- Carries the rear bearing of a motor spindle, and lets air and wires past it. z = 0 is the rear end of the motor's jacket; z runs back.
- It is fixed in a 34 mm bore of a stainless barrel.
- Bearing: 8 x 19 x 6, at z = 5 to 11. Its outer ring must slide as the shaft warms, pushed back by a wave spring, 18.7 x 15, which gives 30 N at 1.6 mm.
- Behind it a shaft nut, 11.8 mm across, turns up to z = 17. A bought 20 x 6 bore cap closes that space.
- In front, the motor's potted end face lies at z = -5, with a 15.8 mm bore. A 17 x 2 O-ring seals on it.
- Three 1.5 mm leads, a 1.2 mm lead and 120 l/min of cooling air pass by; none of the air may reach the bearing.
- At most 75 x 66 / 108 = 46 N sideways. 300 a year.

With 46 N to carry, the seat is shaped by its traffic. Three slots, 6.5 mm wide, run along the outside down to a radius of 12 mm. Together they open about 87 mm² for air and leads, leave 2.5 mm of wall over the bearing, and keep most of the rim on the barrel. Their floors are rounded at the corners, to suit a 5 mm mill. That doesn't spare the wires: they bend over the slots' edges at both ends, which would cut them if left sharp, so these edges are broken by 0.3 mm.

A nose reaches forward to z = -4.6, just clear of the motor. Its step squeezes the O-ring to 1.55 mm, or 22%. At the back a 23 mm collar takes the end cap. Together they shut the bearing's room against the air.

The spring rests on a lip with a 15 mm opening at z = 3.4, so it is at its 1.6 mm when the bearing stands at z = 5.

The piece is turned from 303 stainless and milled. The slots' rear edges come within 0.5 mm of the collar, where a chamfer mill would cut into it, so they are broken by hand. Then its 33.98 mm outside and 19 mm bore are ground in one holding, so the bearing stays true to the barrel and slides freely.

The model, in FreeCAD:

```python
"""Rear seat."""

import FreeCAD as App
import Part
from FreeCAD import Vector

SLIP = 0.02  # play of ground seats
EDGE, LEAD_IN = 0.3, 0.5
BARREL_BORE = 34
REAR_BEARING_OUTSIDE = 19
JACKET_Z = 94
JACKET_L = 72
STACK_Z = 104
STACK_L = 52
END_TURNS = 5
STATOR_END = STACK_Z + STACK_L + END_TURNS
REAR_SEAT_Z = JACKET_Z + JACKET_L
REAR_SEAT_L = 13
LIP_L = 3.4
LIP_BORE = 15
GUARD_D, GUARD_BORE, GUARD_L = 23, 20, 6  # a collar and its end cap keep the leads off the turning nut, and the air out of the bearing
GUARD_END = REAR_SEAT_L + GUARD_L
STATOR_GLAND = 1.55
GLAND_D, GLAND_PILOT, GLAND_FACE, GLAND_TIP = 21.4, 17.2, STATOR_END + STATOR_GLAND - REAR_SEAT_Z, STATOR_END + 0.4 - REAR_SEAT_Z
REAR_SEAT_OUT = [(GLAND_PILOT, GLAND_TIP, 0.2), (GLAND_PILOT, GLAND_FACE), (GLAND_D, GLAND_FACE, 0.2), (GLAND_D, 0), (BARREL_BORE - SLIP, 0, LEAD_IN), (BARREL_BORE - SLIP, REAR_SEAT_L, LEAD_IN),
                 (GUARD_D, REAR_SEAT_L), (GUARD_D, GUARD_END, EDGE)]
REAR_SEAT_IN = [(LIP_BORE, GLAND_TIP, 0.2), (LIP_BORE, LIP_L), (REAR_BEARING_OUTSIDE, LIP_L), (REAR_BEARING_OUTSIDE, REAR_SEAT_L),  # H5: the outer ring slides under its spring
                (GUARD_BORE, REAR_SEAT_L), (GUARD_BORE, GUARD_END, LEAD_IN)]
DUCT_COUNT, DUCT_FIRST, DUCT_W, DUCT_FLOOR = 3, 270, 6.5, 12  # for the leads and the cooling air


def chain(points, inside=False):
    """A turned outline (diameter, z, chamfer) with its corners worked in, from face to face."""
    corners = [Vector(p[0] / 2, 0, p[1]) for p in points]
    face = Vector(9 if inside else -9, 0, 0)
    around, nodes = [corners[0] + face, *corners, corners[-1] + face], []
    for before, at, after, point in zip(around, around[1:], around[2:], points):
        if len(point) > 2:
            a, b = (before - at).normalize(), (after - at).normalize()
            nodes += [at + a * point[2], at + b * point[2]]
        else:
            nodes.append(at)
    return nodes


def section(outside, inside):
    """The half section between two turned outlines, to revolve about z."""
    nodes = chain(outside) + chain(inside, inside=True)[::-1]
    return Part.Face(Part.makePolygon(nodes + nodes[:1]))


seat = section(REAR_SEAT_OUT, REAR_SEAT_IN).revolve(Vector(0, 0, 0), Vector(0, 0, 1), 360)

duct = Part.makeBox(2 * DUCT_W, DUCT_W, REAR_SEAT_L, Vector(DUCT_FLOOR, -DUCT_W / 2, 0))
upright = [e for e in duct.Edges if abs(e.tangentAt(e.FirstParameter).z) > 0.999]
duct = duct.makeFillet(2.6, upright)
for i in range(DUCT_COUNT):
    seat = seat.cut(duct.rotated(Vector(0, 0, 0), Vector(0, 0, 1), DUCT_FIRST + i * 360 / DUCT_COUNT))
seat = seat.removeSplitter()

# The wires bend over the slots' ends. Only their edges are straight and level; the round corners follow, and the break runs out on the rim's larger chamfers
level = [e for e in seat.Edges if isinstance(e.Curve, Part.Line) and abs(e.tangentAt(e.FirstParameter).z) < 1e-6]
seat = seat.makeChamfer(EDGE, level)

result = seat
Part.show(result)
```
